- Closes an unused opening in the node of a vacuum frame. Dealers move it when they change the layout, so it should fit at any angle.
- Datum: the node's flat face, z = 0, z outwards.
- Opening: 15 mm round, clamped by two half shells down to z = -5.5. Beyond that, a silicone bore of 14.4 mm seals, with a stop at z = -8. The node's air passage behind it is 11 mm across.
- Each half shell has a key at z = -2.8: 2.4 mm along the axis, 0.9 high, with 10° flanks.
- The node's face round the opening is a flat land 20.4 mm across.
- Pressure: up to 0.85 bar of vacuum inside, and up to 0.3 bar outwards when the cups are blown off.
- Wiped with disinfectant. 18,000 a year, twelve in each frame.

18,000 a year makes this a small moulding with a short cycle, so it must have no thick lump in it. The shank is hollow, with walls of about 2 mm, and the head is 2.2 mm thick at its centre. PPSU withstands the disinfectant.

The shank is 15 mm across and fills the 8 mm to the stop, with a slight taper and a 0.5 mm chamfer to enter the silicone.

Where the shells have keys, the plug has a groove all the way round, 2.4 mm wide and 1.0 deep. So it goes in at any angle. About 1.1 mm of wall remains under the groove. Blow-off pushes outwards with 0.03 × π/4 × 15² = 5 N, which the keys hold easily.

Vacuum pulls the other way with 15 N, and the 22 mm head takes that on the node's face. The head is slightly domed, so a cloth wipes it clean.

CAD program (CadQuery, mm):

```python
"""Node plug."""

import math
import cadquery as cq

DRAFT = 1  # degrees, on moulded faces
EDGE = 0.5  # lead-in chamfers
NODE_FACE = 16
LUG_X = 13.2
LUG_L = 2.4
LUG_H = 0.9
LUG_DRAFT = 10
LUG_CLEAR = 0.1
TUBE_D, TUBE_BORE, TUBE_STOP = 15, 11, 8
PLUG_D, PLUG_T, PLUG_CROWN = 22, 1.1, 0.7
LUG_FLOOR_R, LUG_FLOOR_L = TUBE_D / 2 - LUG_H - LUG_CLEAR, LUG_L - 2 * (LUG_H + LUG_CLEAR) * math.tan(math.radians(LUG_DRAFT))
PLUG_GROOVE = [(r, LUG_X - NODE_FACE + dz) for r, dz in ((TUBE_D / 2, -LUG_L / 2), (LUG_FLOOR_R, -LUG_FLOOR_L / 2), (LUG_FLOOR_R, LUG_FLOOR_L / 2), (TUBE_D / 2, LUG_L / 2))]


def drafted(d, height):
    """The diameter that a drafted pin or boss still has after that height."""
    return d - 2 * height * math.tan(math.radians(DRAFT))


shank = NODE_FACE - TUBE_STOP
rim, tip = (PLUG_D / 2 - 0.05, PLUG_T), drafted(TUBE_D, 0.6 * (LUG_X - TUBE_STOP)) / 2
top = (0, PLUG_T + PLUG_CROWN)

# the crown is a sphere centred on the axis
crown_r = (rim[0] ** 2 + PLUG_CROWN ** 2) / (2 * PLUG_CROWN)
half = math.atan2(PLUG_CROWN, rim[0])
crown_mid = (crown_r * math.sin(half), top[1] - crown_r * (1 - math.cos(half)))

plug = (
    cq.Workplane("XZ")
    .polyline([
        top,
        (0, -0.4),
        (TUBE_BORE / 2 - 0.2, -0.4),
        (TUBE_BORE / 2, -shank),
        (tip - EDGE, -shank),
        (tip, EDGE - shank),
        *PLUG_GROOVE,
        (TUBE_D / 2, 0),
        (PLUG_D / 2, 0),
        rim,
    ])
    .threePointArc(crown_mid, top)
    .close()
    .revolve(360, (0, 0), (0, 1))
)

result = plug
```
